- Seals the open underside of a suction duct against the flat floor of a robot vacuum's chassis. Dusty air, 2,200 Pa below the room's pressure.
- Datum: the robot's centre, x to its left, y to the rear.
- The duct's foot is a wall 2.4 mm thick. Its outside joins two shapes: a rectangle from x 16 to 96 and y 47.4 to 62, corners 3.4; and the outline round three circles, at (36, 62) and (83, 62) with radius 12, and at (64, 104) with radius 23.
- Screwed down, the foot stands 1.4 mm over the floor.
- Screw bosses 6.4 across stand just outside the wall at (12.2, 55), (99.8, 55) and (43.5, 121.2).
- It is fitted to the floor by hand before the duct goes on.
- 300,000 a year, for the robot's whole life.

The gap is fixed at 1.4 mm by the screw bosses, so the seal has to be soft and can't rely on screw force. I cut it from self-adhesive closed-cell foam 2 mm thick; open-cell foam squeezed this little would let air through. It is squeezed by 0.6 mm, or 30 %, which follows small waves in both mouldings without lifting the duct.

Its outer edge is the duct's own outline. Going wider would mean notches for the bosses, which stand only about 0.6 mm away from the wall.

All the spare width therefore goes inward. The ring is 4 mm wide under a 2.4 mm wall, so 1.6 mm shows inside the duct. Where the foam is laid slightly outward, the wall still lands on it at full width. Where it is laid inward, the spare doesn't help: 1 mm off leaves 1.4 mm of the wall on the foam, so it has to be laid to within 1 mm. A template that drops over the three screw bosses guides the hand. The overlap takes little from an air way that is some 50 to 66 mm wide.

It is one closed loop. A joint would be the first place to leak, and the adhesive side holds the loop in shape while the duct is lowered.

The model, in build123d:

```python
"""Floor gasket. x and y count from the robot's centre; z = 0 is the top of the chassis's floor, on which the foam lies."""

from functools import cache
from math import acos, atan2, cos, degrees, dist, radians, sin, tan
from build123d import *

def polar(radius, angle, centre=(0, 0)):
    return centre[0] + radius * cos(radians(angle)), centre[1] + radius * sin(radians(angle))


DRAFT, PLAIN_WALL = 0.6, 3  # degrees; walls up to 3 high go without
GASKET_T, GASKET_GAP = 2, 1.4  # flat foam, free and squeezed
FLOOR_TOP = 12.8  # this, BOX_TOP and DUCT_FOOT count from the ground
BOX_REAR = 46
BOX_TOP = 71
SEAL_GAP = 2
FILTER_X = 56
FAN = (64, 104)
DUCT_HALF = 40
DUCT_REAR = 62
DUCT_R = 23
DUCT_FOOT = FLOOR_TOP + GASKET_GAP
DUCT_FRONT = BOX_REAR + SEAL_GAP - (BOX_TOP - DUCT_FOOT) * tan(radians(DRAFT))


def outline(*corners):
    """A polygon; a corner's third number is its radius."""
    with BuildSketch(mode=Mode.PRIVATE) as sketch:
        Polygon(*[corner[:2] for corner in corners], align=None)
        for x, y, radius in (corner for corner in corners if len(corner) > 2 and corner[2]):
            fillet(sketch.vertices().sort_by_distance((x, y, 0))[0], radius)
    return sketch.sketch


def rect(x0, x1, y0, y1, radius=0):
    return outline((x0, y0, radius), (x1, y0, radius), (x1, y1, radius), (x0, y1, radius))


def hull(circles, more=0):
    """The outline that a belt takes round circles, each (centre, radius)."""
    circles, tangents = [(c, r + more) for c, r in circles], []
    for (a, ra), (b, rb) in ((p, q) for p in circles for q in circles if p is not q):
        normal = degrees(atan2(b[1] - a[1], b[0] - a[0]) - acos((ra - rb) / dist(a, b))) % 360
        out = polar(1, normal)
        if all((c[0] - a[0]) * out[0] + (c[1] - a[1]) * out[1] + r <= ra + 1e-6 for c, r in circles):
            tangents.append((normal, polar(ra, normal, a), b, rb))
    tangents.sort()
    with BuildSketch(mode=Mode.PRIVATE) as sketch:
        with BuildLine():
            for (normal, start, centre, radius), following in zip(tangents, tangents[1:] + tangents[:1]):
                Line(start, polar(radius, normal, centre))
                CenterArc(centre, radius, normal, (following[0] - normal) % 360)
        make_face()
    return sketch.sketch


def prisms(sketch, z0, z1, draft=None, edge=0):
    """A sketch's faces, extruded from z0 to z1. They narrow on the way by the draft, and end in an edge of that radius."""
    draft = DRAFT * (abs(z1 - z0) > PLAIN_WALL + 1e-6) if draft is None else draft
    solids = [Solid.extrude(Pos(0, 0, z0) * face, (0, 0, z1 - z0)) for face in sketch.faces()]
    if draft:
        neutral = Plane((0, 0, z0), z_dir=(0, 0, z1 - z0))
        solids = [solid.draft([face for face in solid.faces() if abs(face.normal_at().Z) < 0.5], neutral, draft) for solid in solids]
    return [solid.fillet(edge, solid.edges().filter_by_position(Axis.Z, z1 - 0.01, z1 + 0.01)) for solid in solids] if edge else solids


def pad(sketch, z0, z1, draft=None, mode=Mode.ADD, plane=Plane.XY, edge=0):
    add([plane.location * solid for solid in prisms(sketch, z0, z1, draft, edge)], mode=mode)


def duct_plans(inset):
    """The two shapes that make the duct's foot, each moved inward by the inset: the rectangle, and the outline round three circles."""
    return (rect(FILTER_X - DUCT_HALF + inset, FILTER_X + DUCT_HALF - inset, DUCT_FRONT + inset, DUCT_REAR - inset, max(3.4 - inset, 2)),
            hull([((FILTER_X - 20, DUCT_REAR), 12), ((FILTER_X + 27, DUCT_REAR), 12), (FAN, DUCT_R)], -inset))


@cache
def make_floor_gasket():
    (tall, low), inside = duct_plans(0), duct_plans(4)
    with BuildPart() as gasket:
        pad(tall + low - inside[0] - inside[1], 0, GASKET_T)
    return gasket.part


result = make_floor_gasket()
```
